The outer pole and fixed frame of an electromagnetic clutch on a mower's crankshaft. Datum: the axis and the outer back face; x points to the middle of the brake side. 20,000 a year.

- A pole ring's 69.95 mm spigot passes through the back.
- A 145.4 mm rotor turns inside, from 12 mm upward, with a 0.4 mm magnetic gap.
- The coil's 4.5 mm studs pass through the back at radius 54, at 90°, 210° and 330°. Its 20 mm square terminal well passes at radius 57, 30°.
- Brake parts stand on a face at 32 mm. Their 4.8 mm tenons are at (85.6, −49.8), (87.7, −13.3), (97.6, 16.9), (75.8, 46.2) and (93, 1), with a peg at (83, 1).
- The mower's 8 mm pin, at radius 92.5 ± 4 and at +38.5° or −38.5°, stops rotation against 5 N m.
- Room: radius 90, or 120 within ±60°.
- Flux: about 1.5 mWb. Wet grass and dust.

The shell has to carry flux, hold a 0.4 mm gap and offer a flange on one side. I draw it from 4.76 mm hot-rolled sheet like DC01, with a 5 mm inside corner. Once bored, the wall still has 2,080 mm², so 1.5 mWb makes only 0.7 T there.

A drawn wall isn't true enough for the gap. Flange face, wall and centre hole are therefore turned in one chucking. The wall is bored to 146.2 mm, which takes off 0.36 mm a side, and runs out below the rotor's rim. The flange is skimmed to 4.4 mm.

Trimming leaves a narrow lip of 158.5 mm all round and a flange out to 106 mm radius. Its two radial slots are 8.74 mm wide and 21 mm long: the pin has 0.74 mm of play across, and its radius may vary. Tenon and peg holes are 5 mm, stud holes 4.8 mm, and the window leaves 0.5 mm round the well. All are pierced after drawing, so they stay in place. Zinc plating protects the shell from the wet.

The part in FreeCAD (millimetres):

```python
"""Field shell."""

import FreeCAD as App
import Part
from FreeCAD import Vector
from math import cos, radians, sin, sqrt

SHELL_T, SHELL_D, SHELL_H, SHELL_CORNER, LIP_D, LIP_BEND = 4.76, 155, 32, 5, 158.5, 2
FLANGE_SKIM, SHELL_BORE, SHELL_BORE_Z, HOLE_EDGE = 0.35, 146.2, 10.5, 0.5  # flange, wall and centre hole are turned true to each other
FLANGE_R = 106
FLANGE_HALF = 44.5
FLANGE_ROOT_HALF = 53.5
SLOT_ANGLE, SLOT_R, SLOT_L, SLOT_W = 38.5, 92.5, 21, 8.74  # for the mower's anti-rotation pin
SPIGOT_D = 70
STUDS = 3
STUD_HOLE = 4.8
STUD_R = 54
TERMINAL_ANGLE = 30
TERMINAL_R = 57
TERMINAL_W = 20
TERMINAL_CORNER = 3
WINDOW_PLAY = 0.5
BRAKE_ANGLES = (-20, 20)
PLATE_RIVETS = [(97.5, -17.5), (87, 17.5)]
BLOCK_RIVET = 93, 1
PEG_AT = (83, 1)
TENON_HOLE = 5


def polar(radius, angle):
    return radius * cos(radians(angle)), radius * sin(radians(angle))


def turned(x, y, angle):
    c, s = polar(1, angle)
    return x * c - y * s, x * s + y * c


def revolved(corners):
    """A solid about Z from the corners (r, z) of its half section.

    Square corners are rounded where they are (r, z, radius); the last one is sharp.
    """
    points = [Vector(corner[0], 0, corner[1]) for corner in corners]
    edges, last = [], points[-1]
    for k, corner in enumerate(corners):
        at = points[k]
        if len(corner) == 3:
            back = (points[k - 1] - at).normalize() * corner[2]
            ahead = (points[k + 1] - at).normalize() * corner[2]
            middle = at + (back + ahead) * (1 - sqrt(0.5))
            edges.append(Part.makeLine(last, at + back))
            edges.append(Part.Arc(at + back, middle, at + ahead).toShape())
            last = at + ahead
        else:
            edges.append(Part.makeLine(last, at))
            last = at
    return Part.Face(Part.Wire(edges)).revolve(Vector(0, 0, 0), Vector(0, 0, 1), 360)


def upright_edges(solid):
    return [edge for edge in solid.Edges if edge.BoundBox.ZLength > SHELL_H / 2]


def pins(points, diameter):
    return [Part.makeCylinder(diameter / 2, SHELL_H, Vector(x, y, 0)) for x, y in points]


def shell_faces(reach):
    """Outer and inner face of the drawn shell, from the axis out to the radius reach."""
    wall_r, top = SHELL_D / 2, SHELL_H + FLANGE_SKIM
    outer = [(0, 0), (wall_r, 0, SHELL_CORNER + SHELL_T), (wall_r, top - SHELL_T, LIP_BEND), (reach, top - SHELL_T)]
    inner = [(0, SHELL_T), (wall_r - SHELL_T, SHELL_T, SHELL_CORNER), (wall_r - SHELL_T, top, LIP_BEND + SHELL_T), (reach, top)]
    return outer, inner


def brake_rivets():
    return [turned(*at, angle) for angle in BRAKE_ANGLES for at in PLATE_RIVETS] + [BLOCK_RIVET]


def studs(angle=0):
    """The coil's studs; its terminal well, at this angle, lies midway between two."""
    return [polar(STUD_R, angle + (k + 0.5) * 360 / STUDS) for k in range(STUDS)]


def shell_bore():
    """The turned wall that faces the rotor, from the flange down to its run-out."""
    return [(SHELL_BORE / 2, SHELL_H), (SHELL_BORE / 2, SHELL_BORE_Z + 1), (SHELL_BORE / 2 - 0.5, SHELL_BORE_Z)]


outer, inner = shell_faces(FLANGE_R + 1)

# a narrow lip all round, and the brake flange
root_a = Vector(*polar(LIP_D / 2, -FLANGE_ROOT_HALF))
tip_a = Vector(*polar(FLANGE_R, -FLANGE_HALF))
tip_b = Vector(*polar(FLANGE_R, FLANGE_HALF))
root_b = Vector(*polar(LIP_D / 2, FLANGE_ROOT_HALF))
trim = Part.Face(Part.Wire([
    Part.makeLine(root_a, tip_a),
    Part.Arc(tip_a, Vector(FLANGE_R, 0, 0), tip_b).toShape(),
    Part.makeLine(tip_b, root_b),
    Part.Arc(root_b, Vector(-LIP_D / 2, 0, 0), root_a).toShape(),
])).extrude(Vector(0, 0, SHELL_H))
middle_x = (root_a.x + tip_a.x) / 2
trim = trim.makeFillet(2.5, [edge for edge in upright_edges(trim) if edge.CenterOfMass.x > middle_x])
trim = trim.makeFillet(6, [edge for edge in upright_edges(trim) if edge.CenterOfMass.x < middle_x])

slot_r = SLOT_W / 2
slot_in, slot_out = SLOT_R - SLOT_L / 2 + slot_r, SLOT_R + SLOT_L / 2 - slot_r
slot = Part.Face(Part.Wire([
    Part.makeLine(Vector(slot_in, -slot_r, 0), Vector(slot_out, -slot_r, 0)),
    Part.Arc(Vector(slot_out, -slot_r, 0), Vector(slot_out + slot_r, 0, 0), Vector(slot_out, slot_r, 0)).toShape(),
    Part.makeLine(Vector(slot_out, slot_r, 0), Vector(slot_in, slot_r, 0)),
    Part.Arc(Vector(slot_in, slot_r, 0), Vector(slot_in - slot_r, 0, 0), Vector(slot_in, -slot_r, 0)).toShape(),
])).extrude(Vector(0, 0, SHELL_H))
slots = [slot.rotated(Vector(0, 0, 0), Vector(0, 0, 1), angle) for angle in (-SLOT_ANGLE, SLOT_ANGLE)]
tenon_holes = pins(brake_rivets() + [PEG_AT], TENON_HOLE)

# openings in the back
stud_holes = pins(studs(TERMINAL_ANGLE), STUD_HOLE)
window_w = TERMINAL_W + 2 * WINDOW_PLAY
terminal_window = Part.makeBox(window_w, window_w, SHELL_H, Vector(TERMINAL_R - window_w / 2, -window_w / 2, 0))
terminal_window = terminal_window.makeFillet(TERMINAL_CORNER, upright_edges(terminal_window))
terminal_window = terminal_window.rotated(Vector(0, 0, 0), Vector(0, 0, 1), TERMINAL_ANGLE)
spigot_hole = Part.makeCylinder(SPIGOT_D / 2, SHELL_H)
spigot_edge = Part.makeCone(SPIGOT_D / 2 + HOLE_EDGE, SPIGOT_D / 2, HOLE_EDGE)

shell = revolved(outer + inner[::-1]).common(trim)
for tool in slots + tenon_holes + stud_holes + [terminal_window, spigot_hole, spigot_edge]:
    shell = shell.cut(tool)
shell = shell.cut(revolved([(0, SHELL_H), *shell_bore(), (0, SHELL_BORE_Z)]))

result = shell.removeSplitter()
Part.show(result)
```
